Squeezing an eyelash curler lifts the tip of a lever, and this part passes that lift to the sliding jaw above. Datum: midway between the jaw's two guide posts, at the underside of the jaw's ends; z up the posts, the eye at +x. Millimetres, tool shut.

- Lever tip: two parallel steel flats, each 0.92 thick, between 1.38 and 2.30 either side of y = 0. Both have a 2.0 hole on an axis along y at x = -3.3, z = -16.6. They must turn freely, and can be threaded on from an open end.
- Jaw: a 3.4 wide steel trough along an arc of 18 radius through the posts at y = ±16, bowing toward -x. Its underside is level at z = 0 as far as x = -1.8, and from there climbs at 19° toward the middle. The link must be rigid with it.
- Load: 44 N of push, 22 N from each flat.
- Tears and alcohol.
- 500,000 a year.

A single bent wire can be both pin and push rod. It is S355, 1.6 mm, formed in one run on a wire former, welded to the jaw and plated. In the 2.0 mm holes it has 0.4 mm of play, which also helps the flats pass over its bends.

The flats must turn on straight wire. The arms stand 6 mm apart at the knees, where a bottom bend of 1.8 mm radius would start inside the flats. So the U widens to 8.6 mm at the bottom, which leaves it straight to 2.33 mm each side, just past the flats' outer faces.

Each arm leans toward the middle of the arc up to a 6 mm knee. This sits 6.1 mm off the line of push: 22 N × 6.1 mm / 0.40 mm³ = 336 MPa, close to 355 MPa and to be tested.

Above it, each arm turns outward into a foot that lies along the trough's sloping underside, where a resistance weld holds it. The wire's ends are chamfered 0.25 mm for threading.

The part in OpenSCAD (millimetres):

```openscad
// Link.

$fn = 96;

WIRE_CHAMFER = 0.25;
KNEE_Z = 36;
SPAN = 32;
POST_TILT = 11;
JAW_Z = 19;  // from the foot of the guide posts up to the underside of the jaw's ends
ARC_R = 18;
SLANT = 19;
SLANT_X = -1.8;
PIVOT = [-13, 0, 31];
ARM_RISE = 36;
ARM_L = 11.5;
LINK_D = 1.6;
LINK_R = 1.8;
LINK_W = 6;
FOOT_R = 2.4;
PIN_W = 8.6;  // the link widens at the bottom, to run straight through both flats
LINK_KNEE_X = -9.7;
LINK_KNEE_Z = -3.3;
LINK_KNEE_R = 6;
FOOT_FROM = 14;  // degrees along the jaw's arc
FOOT_TO = 29;

function unit(v) = v / norm(v);

// A point turned about the y axis.
function tilt(p, angle) = [
    p[0] * cos(angle) + p[2] * sin(angle),
    p[1],
    p[2] * cos(angle) - p[0] * sin(angle)
];

// The end of the lever's arm, in the frame of the jaw.
function arm_end() =
    tilt(PIVOT + tilt([ARM_L, 0, 0], -ARM_RISE) - [0, 0, KNEE_Z], POST_TILT) - [0, 0, JAW_Z];

// The point so many degrees along a circle through both posts.
function eyelid(radius, angle) = [
    sqrt(pow(radius, 2) - pow(SPAN, 2) / 4) - radius * cos(angle),
    radius * sin(angle)
];

// A point of the wire's centre line, against the jaw's slanted underside.
function foot(angle) =
    let (p = eyelid(ARC_R, angle))
    [p[0], p[1], (SLANT_X - p[0]) * tan(SLANT) - LINK_D / 2 / cos(SLANT)];

// The arc that rounds a corner, as pairs of point and direction.
function bend(before, corner, after, r) =
    let (
        back = unit(before - corner),
        ahead = unit(after - corner),
        half_angle = acos(back * ahead) / 2,
        centre = corner + unit(back + ahead) * r / sin(half_angle),
        out = unit(corner + back * r / tan(half_angle) - centre),
        turn = 180 - 2 * half_angle,
        steps = ceil(turn * $fn / 360)
    )
    [for (i = [0 : steps])
        let (a = turn * i / steps)
        [centre + r * (out * cos(a) - back * sin(a)), -back * cos(a) - out * sin(a)]];

// A circle of points across the wire, which must not run along x.
function ring(centre, direction, r) =
    let (
        v = unit(cross([1, 0, 0], direction)),
        w = cross(direction, v)
    )
    [for (i = [0 : $fn - 1])
        let (a = 360 * i / $fn)
        centre + r * (v * cos(a) + w * sin(a))];

// Round wire along a polyline in space, with a radius for each inner corner
// and a chamfer at both ends.
module rod(corners, radii, d, chamfer) {
    last = len(corners) - 1;
    start = corners[0];
    end = corners[last];
    from = unit(corners[1] - start);
    to = unit(end - corners[last - 1]);

    rings = concat(
        [ring(start, from, d / 2 - chamfer), ring(start + from * chamfer, from, d / 2)],
        [for (i = [1 : last - 1])
            for (p = bend(corners[i - 1], corners[i], corners[i + 1], radii[i - 1]))
                ring(p[0], p[1], d / 2)],
        [ring(end - to * chamfer, to, d / 2), ring(end, to, d / 2 - chamfer)]
    );
    top = (len(rings) - 1) * $fn;

    polyhedron(
        points = [for (r = rings) for (p = r) p],
        faces = concat(
            [[for (j = [0 : $fn - 1]) j]],
            [for (i = [0 : len(rings) - 2])
                for (j = [0 : $fn - 1])
                    let (a = i * $fn + j, b = i * $fn + (j + 1) % $fn)
                    for (f = [[a, a + $fn, b + $fn], [a, b + $fn, b]]) f],
            [[for (j = [$fn - 1 : -1 : 0]) top + j]]
        ),
        convexity = 6
    );
}

// From one foot under the jaw down through the lever and up to the other.
module link() {
    pin = arm_end();
    half = [
        [pin[0], PIN_W / 2, pin[2]],
        [LINK_KNEE_X, LINK_W / 2, LINK_KNEE_Z],
        foot(FOOT_FROM),
        foot(FOOT_TO)
    ];
    other_half = [for (i = [len(half) - 1 : -1 : 0]) [half[i][0], -half[i][1], half[i][2]]];
    radii = [FOOT_R, LINK_KNEE_R, LINK_R, LINK_R, LINK_KNEE_R, FOOT_R];

    rod(concat(other_half, half), radii, LINK_D, WIRE_CHAMFER);
}

link();
```
